Two identical bearings carry the hand-turned shaft of an oil filter, one at each end of the screen, so 3,000 are needed a year.

Each sits in an 18 bore at least 8 deep, in steel. Let the face round that bore be z = 0. The shaft is 13.9, ground stainless. A turning stainless shoulder, 22 across with 0.5 edge breaks, runs against the bearing at 2 mm in front of z = 0, and that distance sets the shaft's end play. There is room for 26 across at the face.

The worst thrust is 3.1 kN, on a blocked filter. A push on the wheel's rim while the scraper jams gives up to 300 N radially. Movement is a few slow turns a shift, in oil or resin up to 80 °C.

Slow turning under high thrust against stainless suits phosphor bronze, turned from bar.

The body is 8 long and 18.05 across, a 0.05 press in its seat. Pressing closes the 14 bore by about 0.04, which still leaves the shaft free. A tapered tip starts it in the hole.

A flange 24 across and 2 thick takes the thrust. The shoulder touches it between diameters 15 and 21, an area of 170 mm², so 3.1 kN gives 18 MPa. The radial load is light: 300 / (14 × 8) = 2.7 MPa.

Behind the flange the body is relieved to 17 for 1 mm. The flange then seats flat even round a sharp-cornered housing bore, so long as no burr stands up from the face, and its front keeps to the 2 mm that sets the end play.

CAD program (CadQuery, mm):

```python
"""Bush. The flange lies under z = 0."""

import cadquery as cq

BREAK = 0.5  # edge break on turned pieces
PRESS_FIT = 0.05  # closes a bush's bore by about 0.04
BORE = 14
BUSH_D, BUSH_LENGTH, BUSH_FLANGE_D, BUSH_FLANGE_T, BUSH_RELIEF = 18, 8, 24, 2, 1


def half_section(*points):
    """A closed wire through (diameter, z) points, to be revolved about Z."""
    return cq.Workplane("XZ").polyline([(d / 2, z) for d, z in points]).close()


d = BUSH_D + PRESS_FIT
bush = half_section(
    (BORE, BUSH_LENGTH),
    (d - 2 * BREAK, BUSH_LENGTH),
    (d, BUSH_LENGTH - 1),
    (d, 0),
    (BUSH_FLANGE_D, 0),
    (BUSH_FLANGE_D, -BUSH_FLANGE_T),
    (BORE + 2 * BREAK, -BUSH_FLANGE_T),
    (BORE, BREAK - BUSH_FLANGE_T),
).revolve(360, (0, 0, 0), (0, 1, 0))

relief = (
    cq.Workplane("XY")
    .circle(BUSH_FLANGE_D / 2)
    .circle((BUSH_D - BUSH_RELIEF) / 2)
    .extrude(BUSH_RELIEF)
)

result = bush.cut(relief)
```
